In each foot of a shuffling toy, one roller must turn forward freely and lock backward, after at most 3 mm of travel at its tyre. It runs on a fixed 3 mm steel axle in an opening 16.2 mm wide. Measure z along the axle from the roller's tyre end, toward the toy's left in both feet. A soft tyre, 20 mm outside, 15.7 mm inside and 10.5 mm wide, starts at z = 0. A pawl 3 mm wide works at z = 12.6 to 15.6 mm; it pivots 13 mm behind and 8.5 mm above the axle, and its nose reaches in to a radius of 6.8 mm. With a child leaning on the toy, the roller carries 14 N and its tyre may grip with 11 N. Floors are dusty, and 200,000 rollers are needed a year.

Drum, flange and ratchet wheel are one acetal moulding, which runs on the steel axle without a bush and needs no joint between drum and ratchet.

Travel before locking sets the tooth count: 23 teeth give π × 20 / 23 = 2.7 mm. The teeth are 15 mm across the tips and 0.9 mm deep, with a radial face that locks and a ramp that lifts the pawl. Grip of 11 N at 10 mm radius becomes about 16 N at the teeth, or 3 MPa in shear across a 1.8 by 3 mm root.

The tyre stretches over a drum of about 16 mm; whether it slips there at full grip is to be tested. A 17.6 mm flange keeps it away from the pawl.

The roller is 15.6 mm long, which leaves 0.6 mm in its opening, and its bore is 3.2 mm at the middle. Both ends are hollowed to a 1.5 mm web, so the walls stay near 1.5 mm and the drum cools round.

CAD program (build123d, mm):

```python
"""Ratchet roller. The tyre's drum, a flange and the ratchet wheel, about z.."""

import math
from build123d import *

THIN = 1.5
DRAFT, BORE_DRAFT = 0.8, 0.6
PLAY = 0.1  # a side, between bore and axle; also taken off the drum's diameter
RUN = 0.3  # taken off the diameter of the hollow under the tyre
LEFT, RIGHT = -1, 1
SIDES = (LEFT, RIGHT)
ROLLER_W = 15.6
AXLE_D = 3
DRUM_D, TYRE_W, RATCHET_D, RATCHET_W, RATCHET_TEETH, RATCHET_DEEP = 16, 10.5, 15, 3.6, 23, 0.9
Z = Vector(0, 0, 1)


def sin(degrees):
    return math.sin(math.radians(degrees))


def cos(degrees):
    return math.cos(math.radians(degrees))


def tan(degrees):
    return math.tan(math.radians(degrees))


def post(at, way, d, length, draft=DRAFT):
    """A round post or core pin, d across where it starts, that widens along its way by the draft."""
    plane = Plane(origin=at, z_dir=way)
    return Solid.make_cone(d / 2, d / 2 + length * tan(draft), length, plane) if draft else Solid.make_cylinder(d / 2, length, plane)


def bore(d, z0, z1):
    """A bearing's bore along z, cored from both ends; d across where the pins meet."""
    return [post((0, 0, (z0 + z1) / 2), Z * way, d, (z1 - z0) / 2 + 1, BORE_DRAFT) for way in SIDES]


r, step = RATCHET_D / 2, 360 / RATCHET_TEETH
with BuildPart() as roller:
    add(post((0, 0, 0), Z, DRUM_D - PLAY, TYRE_W, BORE_DRAFT))
    add(post((0, 0, TYRE_W), Z, DRUM_D + 1.6, ROLLER_W - TYRE_W - RATCHET_W, 0))
    with BuildSketch(Plane.XY.offset(ROLLER_W - RATCHET_W)):
        Polygon(*[(radius * cos(k * step), radius * sin(k * step)) for k in range(RATCHET_TEETH) for radius in (r - RATCHET_DEEP, r)], align=None)
    extrude(amount=RATCHET_W)
    add(post((0, 0, TYRE_W), -Z, DRUM_D - 2 * THIN - RUN, 12) - post((0, 0, TYRE_W), -Z, AXLE_D + 3.4, 12, -DRAFT), mode=Mode.SUBTRACT)
    add(post((0, 0, TYRE_W + THIN), Z, RATCHET_D - 5, 6) - post((0, 0, TYRE_W + THIN), Z, AXLE_D + 3.2, 6, -DRAFT), mode=Mode.SUBTRACT)
    add(bore(AXLE_D + 2 * PLAY, 0, ROLLER_W), mode=Mode.SUBTRACT)

result = roller.part
```
